- This part is the vacuum passage between a chamber flange and a small feedthrough flange. Each product has two, so 400 are needed a year.
- Datum: the point where the part's axis crosses the chamber flange's sealing face. Distances run along the axis toward the air.
- Chamber flange: 16 mm thick, with a 16.1 mm hole tilted 5.5° to the flange's axis. Its recess floor is 1.2 mm behind the face. The joint is made from the vacuum side and must stay below that floor, clear of a gasket.
- Small flange: a 16.1 mm seat, 4.5 mm deep, with its bottom at 40.2 mm.
- A bundle of insulated pins, 13.5 mm across at its beads, must slide through.
- Load: a cable may tug sideways with 10 N, 124 mm from the vacuum end. Air presses from outside.
- 1e-10 mbar inside; bake at 250 °C.

Both flanges take a 16 mm tube, and a 13.5 mm bundle has to pass through it. A 1 mm wall gives a 14 mm bore, with 0.25 mm to spare all round. Stock 316L tube already has this section, so it is only sawn to length and welded.

The wall is strong enough. The tug gives 10 × 124 = 1240 N·mm at the vacuum end, and a section modulus of 166 mm³ makes that 7.5 MPa.

The tube is 38.2 mm long on its axis. It reaches from the bottom of the small flange's seat to 2 mm behind the sealing face, which is 0.8 mm under the recess floor.

That end is mitred by 5.5°, parallel to the floor, so the weld lies at one depth all round. A square cut would leave one side 1.5 mm deeper than the other. The outer end is square, to sit flat in its seat.

The model, in build123d:

```python
"""Neck. Mitred to end under the chamber flange's floor, so that its weld lies in the port, clear of the gasket.

The model stands on its outer end: z = 0 lies 40.2 mm from the brief's datum, and z runs toward the vacuum.
NECK_Z and JOINT_Z are measured from the datum itself, negative toward the air.
"""

from build123d import *

SPLAY = 5.5
NECK_D = 16
NECK_WALL = 1
NECK_Z = -2
MINI_T = 7.5
MINI_SEAT = 4.5
JOINT_Z, JOINT_GAP = -43.3, 0.2
MINI_BACK = JOINT_GAP / 2 + MINI_T
NECK_L = NECK_Z - (JOINT_Z + MINI_BACK - MINI_SEAT)


def tube(d, bore, length, bores=1, pitch=0):
    with BuildPart() as piece:
        with BuildSketch():
            Circle(d / 2)
            with GridLocations(0, pitch, 1, bores):
                Circle(bore / 2, mode=Mode.SUBTRACT)
        extrude(amount=length)
    return piece.part


with BuildPart() as neck:
    add(tube(NECK_D, NECK_D - 2 * NECK_WALL, NECK_L + NECK_D))
    split(bisect_by=Plane(Pos(0, 0, NECK_L) * Rot(0, SPLAY, 0)), keep=Keep.BOTTOM)

result = neck.part
```
